Design the mount that hangs a small motor in the drive of a shaking incubator and lets the fitter tension its belt.

Origin: the motor's axis, level with the tops of two iron pillars; y points away from the driven pulley.

- The pillars are 20 mm across, at x ±55, with M6 threads.
- The motor is 60 mm across and hangs below. Its face has a spigot 21.8 mm across and 2 mm high, and four M4 threads on a 48 mm circle, at 45° to x.
- The belt is 608 mm long before it is stretched, and its length varies. The motor must shift at least 3 mm either way along y.
- Each of the belt's two strands pulls with 30 N, 13 mm above the pillars.
- The motor's pulley, 36 mm across, begins 6 mm above the pillars.
- Bearing caps begin at x ±83. A rotating weight passes at y −58.

800 are needed each year.

Everything here lies in one plane, so a flat plate is enough: 3 mm steel, laser-cut, tumbled and zinc-plated.

Two slots at x ±55, 6.6 mm wide and 14.6 mm long, lie along the belt's pull. They let the motor shift 4 mm either way, which changes the belt's path by about 7.5 mm each way. That takes up differences in belt length. The screws then clamp the plate on the pillars.

A 22 mm hole centres the motor on its spigot, and four 4.5 mm holes take its screws. At 3 mm the plate is thicker than the spigot is high. With the motor's 2.2 mm screw heads it reaches 5.2 mm, below the pulley's underside at 6.

The outline is 134 × 66 mm. Its ends stop 16 mm short of the bearing caps. With the motor fully forward, its front edge is at y −37, still 21 mm from the rotating weight.

The model, in build123d:

```python
"""Motor plate."""

from build123d import *

MOTOR_PCD = 48
MOTOR_PLATE = (134, 66)
MOTOR_PLATE_T = 3
PILLAR_X = 55
MOTOR_SCREWS = list(PolarLocations(MOTOR_PCD / 2, 4, 45))


def pierce(places, d, depth=5):
    with Locations(*places):
        Hole(d / 2, depth)


with BuildPart() as plate:
    with BuildSketch():
        RectangleRounded(*MOTOR_PLATE, 6)
        with GridLocations(2 * PILLAR_X, 0, 2, 1):  # slots set the belt's tension
            SlotCenterToCenter(8, 6.6, rotation=90, mode=Mode.SUBTRACT)
    extrude(amount=MOTOR_PLATE_T)
    Hole(11)
    pierce(MOTOR_SCREWS, 4.5)

result = plate.part
```
